A tension spring sets the stiffness of a walking robot's first body hinge. Each of its hooks hangs on a post, and this part is that post.

Requirements:
- It stands on a flat seat with an M3 thread 5 mm deep, and is held by one M3 × 16 screw from above.
- The hook is of 2 mm wire. It must swing round the post as the hinge bends, and must not climb off.
- The spring's coil is 17 mm across and centred on the hook. Screw heads between the two posts rise to 2.5 mm below the seat, and the coil must pass over them.
- The pull reaches 126 N.
- Two a year, used dry and without grease.

A hook that swings under 126 N wears a soft post, so I turn this from stainless 303 and let the hook run in a groove. The groove is 2.4 mm wide for the 2 mm wire and 6 mm in diameter; the body is 8 mm, so a 1 mm shoulder on each side keeps the hook in place.

The groove's middle is 8 mm above the seat. The coil's underside is then 0.5 mm below the seat, 2 mm clear of the screw heads. A higher groove would only add leverage.

At 8 mm the pull tips the post with 1.0 N·m. On a foot of 4 mm radius, the screw has to hold it down with 250 N, which a tightened M3 exceeds easily. The spool is 11.4 mm high with a 3.2 mm bore, so the 16 mm screw reaches 4.6 mm into the thread.

The part in build123d (millimetres):

```python
"""Spring spool."""

from build123d import *

UP = (0, 0, 1)
BASE = (Align.CENTER, Align.CENTER, Align.MIN)
TOP = (Align.CENTER, Align.CENTER, Align.MAX)
LEAD_IN = 0.3
SPOOL_D, SPOOL_H, SPOOL_BORE = 8, 11.4, 3.2
SPOOL_GROOVE_D, SPOOL_GROOVE_W, SPOOL_GROOVE_Z = 6, 2.4, 8


def mouths(spots, out):
    return Locations(*[Plane(spot, z_dir=out).location for spot in spots])


def drilled(spots, out, d, depth):
    with mouths(spots, out):
        Cylinder(d / 2, depth, align=TOP, mode=Mode.SUBTRACT)


def disc(d, z0, z1, mode=Mode.ADD):
    with Locations((0, 0, z0)):
        Cylinder(d / 2, z1 - z0, align=BASE, mode=mode)


with BuildPart() as part:
    disc(SPOOL_D, 0, SPOOL_GROOVE_Z - SPOOL_GROOVE_W / 2)
    disc(SPOOL_GROOVE_D, 0, SPOOL_H)
    disc(SPOOL_D, SPOOL_GROOVE_Z + SPOOL_GROOVE_W / 2, SPOOL_H)
    chamfer(part.edges().filter_by(GeomType.CIRCLE).sort_by(Axis.Z)[-1], LEAD_IN)
    drilled([(0, 0, SPOOL_H)], UP, SPOOL_BORE, SPOOL_H)

result = part.part
```
